- One of four fixing points for a pump bracket on the back of a drone's spray tank.
- The tank wall is flat here, 2.5 mm of HDPE, and must not be pierced.
- The bracket is a 2.5 mm plate whose near face stands 14 mm off the wall. It has 6.6 mm holes for M6 screws that are 12 mm long under the head.
- The points form a rectangle 90 mm wide and 62 mm high.
- Bracket and pumps put about 25 N on the four points in a hard landing, centred about 47 mm off the wall. Vibration is constant.
- The bracket comes off for pump service, so the thread must stand repeated use.
- Farm chemicals run down the wall.
- 16,000 a year.

An unpierced HDPE wall points to welding, and only HDPE welds well to HDPE. I make a small round moulding that can be spin-welded in place.

Its foot is a disc 24 mm across and 3 mm thick. That gives about 450 mm² of weld. The overhang pulls each upper boss with 25 × 47 / 62 / 2 = 9.5 N, so the joint tolerates a poor patch. A stem about 14 mm across rises to the bracket's face at 14 mm.

A thread cut in HDPE would wear with each service, so the stem takes a knurled brass M6 insert, 10 mm long, melted in. The hole tapers from 8.1 to 7.9 mm, because the usual M6 inserts need a hole of about 8 mm. A slimmer insert, 7 mm across, would have at most 0.5 mm of brass outside its thread. Makers' hole sizes differ a little, so the insert is chosen before the mould is cut. The stem keeps a wall of about 3 mm. The hole is 12 mm deep: 2 mm below the insert collects displaced plastic, and 2 mm of solid floor remains above the tank. The screw reaches 9.5 mm past the plate, inside the insert's length.

The part is gated on the welded face, where the mark disappears.

The model, in CadQuery:

```python
"""Tank boss."""

import cadquery as cq

BOSS_H = 14
INSERT_L = 10


def insert_hole(mouth):
    """8 mm wide halfway down the insert: under the size of its knurl, which melts its way in."""
    return [(4.05, mouth), (3.93, mouth - INSERT_L - 2), (0, mouth - INSERT_L - 2)]


boss = (
    cq.Workplane("XZ")
    .polyline([(0, 0), (12, 0), (11.9, 3), (7.3, 3), (7, BOSS_H), *insert_hole(BOSS_H)])
    .close()
    .revolve(360, (0, 0, 0), (0, 1, 0))
    .edges("%CIRCLE")
    .filter(lambda e: abs(e.radius() - 7.3) < 0.01)
    .fillet(1)
)

result = boss
```
